- Insulating carrier for two charging contacts (27 V, 25 A) and the main switch, at the tail of a parcel robot. 3,000 a year.
- Datum: turning centre at floor level, z up.
- Contacts: M5 studs with flat heads 18 mm across and 4 mm high, at z 34, pointing 6.5 degrees to each side. Head faces lie at R239.6.
- Switch: at z 64 in the middle; bezel 21 x 15 mm, body cut-out 19.2 x 13, rocker 5 mm proud of its seat. It must not touch the dock before the contacts do.
- Tub: opening up to 92 mm wide, from z 20 upward, inner face at R236 or more. Bosses for 2.9 mm thread-forming screws 41 mm to each side, 216 mm back, tops at z 16.
- Shell edge above, at z 83 in the middle and lower at the sides. Chassis edge at R232.5, z 55 to 58, cut away over the middle 96 mm as far in as 209 mm back, for the switch, the contacts and their wires.
- The robot can push into the dock with 42 N at its drives' rated torque, and with 91 N at their peak if the tyres grip.

The contacts carry 25 A, so the material is a flame-retardant PC-ABS. Moulding gives the curved wall, the switch pocket and the fixing ears in one piece.

The wall is 2.5 mm thick with its face at R235.6, which sets the 4 mm contact heads at R239.6. It is 112 mm wide and runs from z 13 to 88, so it overlaps the tub's opening by at least 10 mm at each side and reaches at least 5 mm behind the shell. Under a hard push it gives 0.6 mm, then its outer 8 mm at each side bear on the chassis; the wall between them can bend further.

On the plain face the rocker would stand at 240.6 mm, beyond the contacts. A pocket 4 mm deep brings it to 236.6, behind them. The pocket's sides flare by 10 degrees.

Two ears stand on the tub's bosses. Their screw holes are open slots, so the mould needs no side cores.

CAD program (build123d, mm):

```python
"""Tail panel. Insulating carrier of the charging contacts and the main switch"""

import math
from build123d import *

LENGTH = 480
DECK = 125
LENS_SCREW, EAR_T, EAR_W = (95, -203), 2.5, 12
PANEL_R, PANEL_T, PANEL_HALF, PANEL_Z = 235.6, 2.5, 56, (13, 88)
PANEL_SCREW, SWITCH_Y, SWITCH_Z, SWITCH_CUT, SWITCH_POCKET = (41, 216), PANEL_R - 4, 64, (19.2, 13), (26, 20)
CONTACT_ANGLE = 6.5
CONTACT_Z = 34
BOSS_TOP = 16
CLEAR = {3: 3.4, 4: 4.5, 5: 5.5, 6: 6.6}
UP = (Align.CENTER, Align.CENTER, Align.MIN)
SIDES = (1, -1)


def polar(r, angle, about=(0, 0)):
    return about[0] + r * math.cos(math.radians(angle)), about[1] + r * math.sin(math.radians(angle))


def slope(angle):
    return math.tan(math.radians(angle))


LENS_SCREWS, PANEL_SCREWS = ([(side * x, y) for side in SIDES] for x, y in (LENS_SCREW, PANEL_SCREW))


def ear(at, z, wall):
    """A drafted tab that reaches from a wall at that y to a screw, with an open slot."""
    way, reach = math.copysign(1, at[1]), abs(wall - at[1])
    with BuildPart(mode=Mode.PRIVATE) as tab:
        with BuildSketch(Plane((at[0], wall, z), x_dir=(1, 0, 0), z_dir=(0, -way, 0))):
            Rectangle(EAR_W, EAR_T + 2 * reach * slope(0.55))
        extrude(amount=reach + 4, taper=0.55)
        with BuildSketch(Plane.XY.offset(z)):
            with Locations(at):
                Circle(1.55)
                Polygon((1.55, 0), (-1.55, 0), (-1.7, -5 * way), (1.7, -5 * way), align=None)
        extrude(amount=EAR_T, both=True, mode=Mode.SUBTRACT)
    return tab.part


def switch_pocket(grow=0):
    """The recess that keeps the rocker behind the charging contacts"""
    with BuildPart(mode=Mode.PRIVATE) as pocket:
        with BuildSketch(Plane((0, SWITCH_Y - grow, SWITCH_Z), x_dir=(1, 0, 0), z_dir=(0, 1, 0))):
            RectangleRounded(SWITCH_POCKET[0] + 1.6 * grow, SWITCH_POCKET[1] + 1.6 * grow, 2 + 0.8 * grow)
        extrude(amount=12, taper=-10)
    return pocket.part


with BuildPart() as panel:
    with BuildSketch(Plane.XZ.offset(-LENGTH / 2)):
        with Locations((0, sum(PANEL_Z) / 2)):
            RectangleRounded(2 * PANEL_HALF, PANEL_Z[1] - PANEL_Z[0], 3)
        with Locations(*[(s * polar(PANEL_R - PANEL_T / 2, CONTACT_ANGLE)[1], CONTACT_Z) for s in SIDES]):
            Circle(CLEAR[5] / 2, mode=Mode.SUBTRACT)
    extrude(amount=20)
    Cylinder(PANEL_R - PANEL_T, DECK, align=UP, mode=Mode.SUBTRACT)
    add(switch_pocket(PANEL_T))
    add(switch_pocket(), mode=Mode.SUBTRACT)
    with Locations((0, SWITCH_Y, SWITCH_Z)):
        Box(SWITCH_CUT[0], 4 * PANEL_T, SWITCH_CUT[1], mode=Mode.SUBTRACT)  # cut-out of a 21 x 15 rocker switch
    for at in PANEL_SCREWS:
        add(ear(at, BOSS_TOP + EAR_T / 2, LENGTH / 2))
    Cylinder(PANEL_R, DECK, align=UP, mode=Mode.INTERSECT)

result = panel.part
```
